The 1.2 mm floor of a turning fogger head is bolted to a turntable, and it needs reinforcing where the bolts pull. From the turning axis, four M6 screws with 10 mm heads stand at x ±60, y ±65, and a 35 mm collar comes up through the centre. A 10 mm upright pin is to be held at x 0, y 48. Two welded ribs cross the floor with inner faces at x ±70 and bring the head's load in. Someone leaning on the head tips it with 143 N m, and the drive adds 20 N m of twist. Make 100 a year for wet air with pesticide.

Tipping pulls on one pair of screws: 143 N m over 120 mm is 1.2 kN, or 600 N under each 10 mm head. That would dish the thin floor, so a 3 mm plate of 304 goes on top of it to spread the pull and carry it to the ribs.

It is 140 wide, exactly the space between the ribs, so its edges can be stitched to both. The load then runs from rib to plate to screw without bending the floor. Along the ribs it is 160 long, leaving 15 beyond the screw centres.

The plate is a flat laser-cut blank, spot-welded to the floor. The central hole is 35.3 to clear the collar, and the screw holes are 6.6. The pin's hole is 10.2: enough to drop it in and place it. In 3 mm of plate that play still lets the pin lean by about 3.5°, or 3 mm in 50 of height, so it must be held square to the plate while it is welded.

The model, in build123d:

```python
"""Doubler."""

from build123d import *

SIDES = (-1, 1)
CUT = Mode.SUBTRACT
CLEAR = {3: 3.4, 4: 4.5, 5: 5.5, 6: 6.6, 8: 9}  # ISO 273 medium
BEARING_BORE = 35
DRIVE_PIN_Y = 48
DRIVE_PIN_D = 10
RIB = 20
RIB_X = 80
DOUBLER_L, DOUBLER_W, DOUBLER_T = 2 * RIB_X - RIB, 160, 3
FLOOR_BOLTS = [(a * 60, b * 65) for a in SIDES for b in SIDES]  # M6 into the turntable gear

with BuildPart() as doubler:
    with BuildSketch():
        RectangleRounded(DOUBLER_L, DOUBLER_W, 3)
        Circle(BEARING_BORE / 2 + 0.15, mode=CUT)
        with Locations(*FLOOR_BOLTS):
            Circle(CLEAR[6] / 2, mode=CUT)
        with Locations((0, DRIVE_PIN_Y)):
            Circle(DRIVE_PIN_D / 2 + 0.1, mode=CUT)
    extrude(amount=DOUBLER_T)

result = doubler.part
```
